A bar across a small robot carries one wheel at each end. It lies on a deck that ends at y ±61.5 from the bar's middle. M3 screws hold it there at y ±40 and ±53, and hold a steel motor bracket under each end at y ±70 and ±83, all 7.5 mm either side of the centreline. Deck and brackets have a slot 6.3 mm wide on that centreline, from y 30.5 to 84. Motors pass 5 mm below the deck's top face, and a circuit board overlaps the bar's edge 5 mm above that face. The tyres' inner faces are at y ±96.5. At y 53 the wheel load bends the bar with 270 N mm at rest, three times that in a knock, and 510 N mm when the robot turns on the spot. Indoors, 300 a year.

The resting load never goes away, so creep matters as much as breakage. I print the bar solid in PLA on its top face, ribs up, so bending runs along the layers.

The bar is 188 x 26 x 3 mm, which leaves 2.5 mm to each tyre. At y 53 the screw holes leave 19 mm of width. Flat, that is 29 mm³ and 9 MPa at rest.

The slots below offer free depth, so each end gets a rib 6 mm wide and 3.9 mm deep from y 32 to 81. The section rises to 60 mm³, and the stress falls to 4.5 MPa at rest, 14 MPa in a knock and 8.5 MPa when turning. The rib clears the motor by 1.1 mm.

In the slots it has 0.3 mm of play and keeps deck, bar and bracket in line. Its ends ramp over 3 mm, and its lower edges are chamfered for an easy start. Two 4.5 mm holes at y ±21.5 are spare.

The part in CadQuery (millimetres):

```python
"""Cross bar."""

import cadquery as cq

DECK_T = 3
M3_CLEAR = 3.4
M4_CLEAR = 4.5
LEAD_IN = 0.3
SPARE_Y = 21.5
BAR_L, BAR_W = 188, 26
BOLT_PITCH_X, BOLT_PITCH_Y, DECK_BOLT_Y, BRACKET_BOLT_Y = 15, 13, 46.5, 76.5
RIB_W = 6
RIB_H = 3.9
RIB_Y = (32, 81)
RIB_RAMP = 3


def four(x, y):
    """A place and its mirror images in both middle planes."""
    return [(i * x, j * y) for i in (-1, 1) for j in (-1, 1)]


def bolts(y):
    """The two groups of four holes at y and -y along a cross bar."""
    return [(i, side * y + j) for side in (-1, 1) for i, j in four(BOLT_PITCH_X / 2, BOLT_PITCH_Y / 2)]


bar = (
    cq.Workplane("XY")
    .box(BAR_W, BAR_L, DECK_T, centered=(True, True, False))
    .faces(">Z")
    .workplane(origin=(0, 0, 0))
    .pushPoints(bolts(DECK_BOLT_Y) + bolts(BRACKET_BOLT_Y))
    .hole(M3_CLEAR)
    .faces(">Z")
    .workplane(origin=(0, 0, 0))
    .pushPoints([(0, -SPARE_Y), (0, SPARE_Y)])
    .hole(M4_CLEAR)
)

rib = (
    cq.Workplane("YZ")
    .polyline([(RIB_Y[0], 0), (RIB_Y[0] + RIB_RAMP, -RIB_H), (RIB_Y[1] - RIB_RAMP, -RIB_H), (RIB_Y[1], 0)])
    .close()
    .extrude(RIB_W / 2, both=True)
    .faces("<Z")
    .edges("|Y")
    .chamfer(2 * LEAD_IN)
)

result = bar.union(rib).union(rib.mirror("XZ"))
```
